- Holds the welding wire spool on the left side of a robot's turret and guides the wire off to the rear.
- Datum: centre of four M10 threads, 34 mm fore and aft by 44 high, in an upright pad on the turret.
- Spool spindle: its axis points straight out from the pad, 114 mm behind the datum and 207 above. It has three M10 threads on a 56 circle, one of them at the top.
- Spool's middle plane: 96.5 mm out from the spindle's foot.
- Wire guide: a coupling that points to the rear, with an M12 thread. Its axis lies in the spool's middle plane, 267 mm above the datum, and its shoulder 412 behind.
- Load: 200 N at the spool's middle, plus starts and stops as the turret swings.
- Dusty welding shop; 400 a year.

The spindle's seat and the wire guide's seat stand at right angles, so one plate with one bend carries both. It is S235, laser-cut, bent at 12 mm radius, tapped for the guide and powder coated.

The spool hangs 96.5 + 8 = 104.5 mm out from the pad and bends the plate the weak way: 200 × 0.105 = 21 N m. At the upper screws the arm is 73 mm wide, less two 11 mm holes. At 8 mm thick that gives 21,000/(51 × 8²/6) = 39 MPa at rest, which leaves plenty for the turret's starts and stops.

From the pad the arm widens toward the spindle, then runs back as a 70 mm band to the bend. The bent end stands out 130 mm, so the M12 thread sits in the spool's middle plane and the wire leaves straight.

The model, in OpenSCAD:

```openscad
// Spool bracket. x points out from the pad, y to the rear and z up; the datum, the centre of the pad's four threads, lies at (142, -4, 298).

$fn = 96;
eps = 0.01;

CLEAR_10 = 11;
WING_X = 142;
SPOOL_AT = [150, 110, 505];
SPOOL_W = 103;
SPOOL_X = 45;
BRACKET_T = 8;
BRACKET_R = 12;
GUIDE_Y = 400;
GUIDE_Z = [530, 600];
GUIDE_X = 280;
GUIDE_D = 12;

function xy(p) = [p[0], p[1]];
function unit(v) = v / norm(v);

// The points of an arc of radius r that rounds the corner between two neighbours.
function turn(before, corner, after, r) =
    let (
        u = unit(before - corner),
        v = unit(after - corner),
        half = acos(u * v) / 2,
        centre = corner + unit(u + v) * r / sin(half),
        start = corner + u * r / tan(half) - centre,
        from = atan2(start[1], start[0]),
        sweep = sign(u[1] * v[0] - u[0] * v[1]) * (180 - 2 * half),
        steps = $fn / 4
    )
    [for (k = [0 : steps]) centre + r * [cos(from + sweep * k / steps), sin(from + sweep * k / steps)]];

// A face through the points. Its corners take the third number of their point as radius.
module outline(points) {
    n = len(points);
    polygon([
        for (i = [0 : n - 1])
            each len(points[i]) > 2
                ? turn(xy(points[(i + n - 1) % n]), xy(points[i]), xy(points[(i + 1) % n]), points[i][2])
                : [points[i]]
    ]);
}

// Lays an XY profile into the YZ plane, with its height along x.
module along_x(x) {
    translate([x, 0, 0]) rotate([90, 0, 90]) children();
}

module hole(d) {
    translate([0, 0, -eps]) cylinder(d = d, h = BRACKET_T + 2 * eps);
}

// Screw positions as [y, z]
WING_SCREWS = [for (a = [-1, 1], b = [-1, 1]) [-4 + a * 34 / 2, 298 + b * 44 / 2]];
SPINDLE_SCREWS = [for (k = [0 : 2]) [SPOOL_AT[1], SPOOL_AT[2]] + 56 / 2 * [cos(90 + 120 * k), sin(90 + 120 * k)]];
SPOOL_ARM = [
    [-34, 262, 8], [30, 262, 8], [42, 340, 60], [170, 478, 60], [300, GUIDE_Z[0], 200],
    [GUIDE_Y + BRACKET_T, GUIDE_Z[0]], [GUIDE_Y + BRACKET_T, GUIDE_Z[1]],
    [290, GUIDE_Z[1], 200], [70, 548, 40], [-34, 340, 60]
];
GUIDE_AT = [SPOOL_AT[0] + SPOOL_X + SPOOL_W / 2, GUIDE_Y, (GUIDE_Z[0] + GUIDE_Z[1]) / 2];

// The section of the sheet, bent at a right angle
BRACKET_SECTION = [
    [SPOOL_AT[0], -40],
    [SPOOL_AT[0], GUIDE_Y, BRACKET_R],
    [GUIDE_X, GUIDE_Y],
    [GUIDE_X, GUIDE_Y + BRACKET_T],
    [SPOOL_AT[0] - BRACKET_T, GUIDE_Y + BRACKET_T, BRACKET_R + BRACKET_T],
    [SPOOL_AT[0] - BRACKET_T, -40]
];

module bracket() {
    difference() {
        intersection() {
            translate([0, 0, 250]) linear_extrude(360) outline(BRACKET_SECTION);
            // The arm's outline runs past the sheet's rear face, which bounds the part there.
            along_x(WING_X - 5) linear_extrude(200)
                outline([for (p = SPOOL_ARM) len(p) > 2 ? p : [p[0] + 1, p[1]]]);
        }
        along_x(WING_X)
            for (p = concat(WING_SCREWS, SPINDLE_SCREWS))
                translate(p) hole(CLEAR_10);
        translate(GUIDE_AT) rotate([-90, 0, 0]) hole(GUIDE_D);
    }
}

bracket();
```
